- Sets how far a drone's arm tube slides into the body, so that every replacement arm lands at the same depth.
- Datum: body centre, x along the arm. The tube's end face must stop at x = 80 mm. Its side wall, 1.5 mm thick, is centred 19.25 mm beside the arm's axis.
- It stands upright between two flat sheets whose facing sides are 48 mm apart. Both have a 3.4 mm hole at x = 77 mm, 19 mm beside the axis. The lower sheet is 3 mm thick, the upper 2 mm.
- The upper sheet is taken off for service; the post must then stay put.
- It takes a fitter's push by hand. Separate clamps carry the flight loads.
- Six per craft, 12,000 a year.

The holes lie 3 mm short of the tube's end face, so a round post of 6 mm touches the tube exactly at x = 80 mm. Being round, it needs no particular turn when it is fitted.

It is sawn from 6 mm aluminium bar and turned to 48 mm between its faces, the distance between the two sheets. The bar's own surface is the stop, so only the ends are machined.

Each end has its own M3 thread, 9 mm deep and drilled to 11 mm. The lower screw therefore keeps holding the post while the upper sheet is off. Between the two holes 26 mm stays solid. The wall round the thread is 1.5 mm, enough for a part that only takes a push by hand.

A 0.3 mm chamfer removes the burr at both ends and lets the faces sit flat.

CAD program (build123d, mm):

```python
"""Limit post. The origin is its middle, halfway between the sheets, at x = 77 and 19 beside the arm's axis; z points up."""

from build123d import *

M3 = 3
TAP_DRILL = 2.5
PLATE_Z = 24  # inner faces
POST_D = 6
POST_THREAD = 9
POST_CHAMFER = 0.3


def disc(d, z=0, at=((0, 0),), bore=0, plane=Plane.XY):
    """Circles or rings at a height over a plane."""
    with BuildSketch(plane.offset(z)) as discs:
        with Locations(*at):
            Circle(d / 2)
            if bore:
                Circle(bore / 2, mode=Mode.SUBTRACT)
    return discs.sketch


with BuildPart() as post:
    Cylinder(POST_D / 2, 2 * PLATE_Z)
    chamfer(post.edges().filter_by(GeomType.CIRCLE), POST_CHAMFER)
    for end in (-PLATE_Z, PLATE_Z):
        extrude(disc(M3, end), POST_THREAD, both=True, mode=Mode.SUBTRACT)
        extrude(disc(TAP_DRILL, end), POST_THREAD + 2, both=True, mode=Mode.SUBTRACT)

result = post.part
```
